A quadcopter's motor needs a shaft that joins its rotor to two ball bearings and takes the propeller; 20,000 a year, at a low price. Heights are from the motor's standing face. The bearings have 4 mm bores and lie at z 2 to 6 and 9.5 to 13.5; a 0.3 mm shim lies on the upper one, and above it a rubber ring, 5 x 1 mm, takes up the play. The rotor's hub has a 5.5 mm bore from z 15.4 to 19. The propeller sits from z 19 to 26 on a 5.05 mm bore, under an M5 nut 7.5 mm high. An M2.5 screw with a washer holds the shaft from below. Thrust is 17 N upward, torque 0.22 N m; crashes strike the top end sideways, and a knock from above must not let the rotor fall more than 0.2 mm.

The bearings' bore fixes the thinnest section, so strength has to come from the material. Hardened 42CrMo4 yields near 900 MPa, and the 4 mm journal then bears 5.6 N m, or about 255 N sideways at the top. It costs less than titanium, which would save some 1.6 g.

The shaft is turned, hardened, then ground at the fits. The journal is 3.995 mm, so that it slides through both inner rings. The rotor's seat is 5.53 mm, a press fit, up to a 7 mm collar.

Below the collar a 5 mm shoulder ends 0.15 mm above the shim and is the stop for knocks from above. The rubber ring lies round this shoulder, in 0.8 mm of height, and is squeezed by 0.2 mm.

The upper end is bored out, 2.5 mm wide and 13 mm deep, to save weight. The hole for the lower screw ends at z 9, so the journal is solid in the upper bearing, where bending is greatest.

The model, in build123d:

```python
"""Shaft."""

from build123d import *

BEARING_BORE = 4
BEARING_W = 4
LOWER_BEARING_Z, UPPER_BEARING_Z = 2, 9.5
TUBE_TOP = UPPER_BEARING_Z + BEARING_W
BELL_CEILING_Z = 15.4
BELL_TOP_Z = 19
BELL_SEAT_D = 5.5
COLLAR_D = 7
COLLAR_T = 0.8
JOURNAL_PLAY = 0.005
SHAFT_PRESS = 0.03
PROP_SEAT_D = 5
SHAFT_TOP_Z = 33.5
JOURNAL_D = BEARING_BORE - JOURNAL_PLAY
SHAFT_TAP_D = 2.5
SHAFT_TAP_L = 5
SHAFT_DRILL_L = 7
SHAFT_HOLLOW_D, SHAFT_HOLLOW_L = 2.5, 13
SHOULDER_D = 5
SHOULDER_GAP = 0.15
JOURNAL_FILLET = 0.2
SHIM_T = 0.3
SHIM_TOP, COLLAR_Z = TUBE_TOP + SHIM_T, BELL_CEILING_Z - COLLAR_T
SHOULDER_Z = SHIM_TOP + SHOULDER_GAP


def anticlockwise(points):
    return points if sum(a[0] * b[1] - b[0] * a[1] for a, b in zip(points, points[1:] + points[:1])) > 0 else points[::-1]


def shape(points, corner=0, on=Plane.XY):
    """A polygon on a plane, with its corners rounded."""
    with BuildSketch(on) as sketch:
        Polygon(*anticlockwise(points), align=None)
        if corner:
            fillet(sketch.vertices(), corner)
    return sketch.sketch


def turned(profile):
    """A body of revolution about z from its (radius, z) outline."""
    with BuildPart() as body:
        revolve(shape(profile, on=Plane.XZ), Axis.Z)
    return body.part


j, c, s, p = JOURNAL_D / 2, COLLAR_D / 2, (BELL_SEAT_D + SHAFT_PRESS) / 2, PROP_SEAT_D / 2
stop, foot, top = SHOULDER_D / 2, LOWER_BEARING_Z, BELL_TOP_Z - 0.2
with BuildPart() as shaft:
    add(turned([(0, foot), (j - 0.2, foot), (j, foot + 0.2), (j, SHOULDER_Z), (stop, SHOULDER_Z), (stop, COLLAR_Z), (c, COLLAR_Z), (c, BELL_CEILING_Z), (s, BELL_CEILING_Z), (s, top - 0.5), (p, top),
                (p, SHAFT_TOP_Z - 0.5), (p - 0.5, SHAFT_TOP_Z), (0, SHAFT_TOP_Z)]))
    fillet(shaft.edges().filter_by(GeomType.CIRCLE).filter_by_position(Axis.Z, SHOULDER_Z - 0.01, SHOULDER_Z + 0.01).sort_by(SortBy.RADIUS)[0], JOURNAL_FILLET)
    with Locations((0, 0, SHAFT_TOP_Z)):
        Hole(SHAFT_HOLLOW_D / 2, SHAFT_HOLLOW_L)
    with Locations((0, 0, foot)):
        Cylinder(SHAFT_TAP_D / 2, SHAFT_TAP_L, align=(Align.CENTER, Align.CENTER, Align.MIN), mode=Mode.SUBTRACT)
        Cylinder(1.025, SHAFT_DRILL_L, align=(Align.CENTER, Align.CENTER, Align.MIN), mode=Mode.SUBTRACT)

result = shaft.part
```
